The operator of a snow blower looks down on this cover. It hides the control panel between the handlebars and keeps snow off it. The datum is the hand levers' pivot axis at the machine's middle: x sideways, y rearwards, z up.

- Handlebar tubes: 25 mm, centred at x ±245, rising with a 15° lean, then bending to the rear at z 55.
- Beside each tube, on its inner side, the grip lever's return spring, 12 mm across and centred at x ±224, rises from (y 52, z -53) to (y 79, z 50); the lever's cable runs up there too.
- M6 bolts pass sideways through cover, tube and panel at (y 10, z -40) and (y 20, z -1).
- Panel: top at z 35, from y -100 to y 44.
- Two levers at x ±95, 4 mm thick and 14 mm wide, swing from 30° forward to 14° back; their knobs start 140 mm from the pivot.
- Lamp: 132 x 95 mm, centred at z -15, front at y -161; it shines forward.
- Put on from above, with the tubes and levers in place; the lamp and the knobs follow.
- Sun, salt, -20 °C.
- 20,000 a year.

A shell with this many curves and openings is a moulding: one polypropylene part with an even 3 mm wall, open underneath so that it drops over the panel. Plain polypropylene is brittle below about 0 °C and degrades in the sun, so the grade must be an impact copolymer, rated for -20 °C, with a UV stabiliser. Its side faces have 0.6° of draft and its front faces lean back by 5°, which frees it from the tool.

The middle is a nose round the lamp. Its window leaves 2 mm all round, and the lamp stands out a little through it; a slide in the tool forms this opening. From the nose, two wings run out over the tubes, and openings at their rear let the tubes leave towards the grips, and the springs and cables pass beside them.

Each lever has a slot 8 mm wide, from y -82 to y 36, in a low hump. At the hump's top, 107 mm above the pivot, the lever's rear edge reaches y 34, so it stays clear at the end of its swing, and the knob remains above the roof.

The four side holes are 6.6 mm and drilled after moulding, which saves two more slides.

CAD program (CadQuery, mm):

```python
"""Console, in the machine's coordinates: the brief's datum lies at (0, 1000, 905)."""

import math
import cadquery as cq

SIDES = (1, -1)  # the operator's left, then his right
M6 = 6.6
TUBE = 25
HANDLE = [cq.Vector(*p) for p in ((152.5, 570, 256), (152.5, 775, 400), (185, 955, 735), (245, 995, 812), (245, 1036, 960), (245, 1305, 960))]
LAMP_Z = 890
LAMP = (132, 95)
LEVER_X = 95
WALL = 3


def both(*corners):
    """Half an outline and its mirror image across the y axis."""
    return [*corners, *((-x, y) for x, y in corners[::-1])]


POST = (HANDLE[4] - HANDLE[3]).normalized()
CONSOLE_BOLTS = [HANDLE[3] + POST * s for s in (55, 95)]
GRIP_X = HANDLE[5].x
CONSOLE_Z, CONSOLE_X = 822, GRIP_X + TUBE / 2 + WALL
NOSE_PLAN, WING_PLAN, CONSOLE_DRAFT = [(92, 843), (116, 880), (136, 1092)], [(70, 850), (CONSOLE_X + 1.4, 980), (CONSOLE_X + 1.4, 1064)], 0.6


def drafted(half, top, lean, inset):
    """A block on half a plan, whose front faces lean back."""
    plan = both(*half)
    foot = CONSOLE_Z - 10

    def section(z):
        """The block's corners at one height."""
        sides = []
        for (x0, y0), (x1, y1) in zip(plan, plan[1:] + plan[:1]):
            length = math.hypot(x1 - x0, y1 - y0)
            nx, ny = (y1 - y0) / length, (x0 - x1) / length
            angle = lean if ny < -0.3 else CONSOLE_DRAFT
            shift = inset + (z - foot) * math.tan(math.radians(angle))
            sides.append((nx, ny, nx * x0 + ny * y0 - shift))
        corners = []
        for (a, b, c), (d, e, f) in zip(sides[-1:] + sides[:-1], sides):
            det = a * e - b * d
            corners.append(cq.Vector((c * e - b * f) / det, (a * f - c * d) / det, z))
        return corners

    low, high = section(foot), section(top)
    loops = [low[::-1], high]
    for k in range(len(plan)):
        n = (k + 1) % len(plan)
        loops.append([low[k], low[n], high[n], high[k]])
    faces = [cq.Face.makeFromWires(cq.Wire.makePolygon(loop, close=True)) for loop in loops]
    return cq.Workplane(obj=cq.Solid.makeSolid(cq.Shell.makeShell(faces)))


def console_form(inset):
    """The console's outside (0) or the room in it (WALL): two wings, a nose and two humps."""
    roof = (
        cq.Workplane("XZ", origin=(0, 1100, 0))
        .polyline(both((280, 800), (280, 951 - inset), (214 - inset / 3, 957 - inset), (176 - inset / 3, 986 - inset)))
        .close()
        .extrude(300)
        .edges("|Y").edges(">>Z[-2]").fillet(50 + inset)
        .edges("|Y and >Z").fillet(40 - inset)
    )
    wings = (
        drafted(WING_PLAN, 1000, 5, inset)
        .edges().filter(lambda e: abs(e.tangentAt(0.5).z) > 0.9 and abs(e.Center().x) > 200)
        .fillet(20 - inset)
        .intersect(roof)
    )
    wings = (
        wings.faces().filter(lambda f: f.normalAt().z > 0.5)
        .edges().filter(lambda e: abs(e.tangentAt(0.5).y) < 0.999 or abs(e.Center().x) > 250)
        .fillet(8 - inset)
    )
    form = (
        drafted(NOSE_PLAN, 999 - inset, 5, inset)
        .edges().filter(lambda e: abs(e.tangentAt(0.5).z) > 0.9)
        .fillet(20 - inset)
        .faces(">Z").edges().fillet(15 - inset)
        .union(wings)
    )
    rim = math.degrees(math.asin((72 - inset) / (100 - inset)))
    for s in SIDES:
        hump = cq.Workplane("XY", origin=(s * (LEVER_X - 8), 988, 912)).sphere(100 - inset, angle1=rim, angle2=90)
        form = form.union(hump)
    return form


CONSOLE_EDGE = [(780, 760), (780, CONSOLE_Z), (875, CONSOLE_Z), (1145, 870), (1145, 760)]


def console_moulding():
    below = (
        cq.Workplane("YZ", origin=(-280, 0, 0))
        .polyline(CONSOLE_EDGE)
        .close()
        .extrude(560)
        .edges(cq.selectors.NearestToPointSelector((0, 875, CONSOLE_Z)))
        .fillet(100)
    )
    lamp_window = (
        cq.Workplane("XZ", origin=(0, 870, LAMP_Z))
        .rect(LAMP[0] + 4, LAMP[1] + 4)
        .extrude(70)
        .edges("|Y").fillet(12)
    )
    console = console_form(0).cut(console_form(WALL)).cut(below).cut(lamp_window)
    for s in SIDES:
        lever_slot = (
            cq.Workplane("XY", origin=(s * LEVER_X, 977, 970))
            .rect(8, 118)
            .extrude(50)
            .edges("|Z").fillet(3)
        )
        post_notch = cq.Workplane("XY", origin=(s * 247, 1061, 830)).rect(66, 38).extrude(140, taper=1)
        grip_notch = (
            cq.Workplane("XY", origin=(s * (229 + CONSOLE_X - WALL) / 2, 1031, 935))
            .rect(CONSOLE_X - WALL - 229, 38)
            .extrude(35)
            .edges("|Z and <Y").fillet(6)
        )
        console = console.cut(lever_slot).cut(post_notch).cut(grip_notch)
    return console


console = console_moulding()
for s in SIDES:
    bolts = (
        cq.Workplane("YZ", origin=(s * CONSOLE_X, 0, 0))
        .pushPoints([(p.y, p.z) for p in CONSOLE_BOLTS])
        .circle(M6 / 2)
        .extrude(8, both=True)
    )
    console = console.cut(bolts)

result = console
```
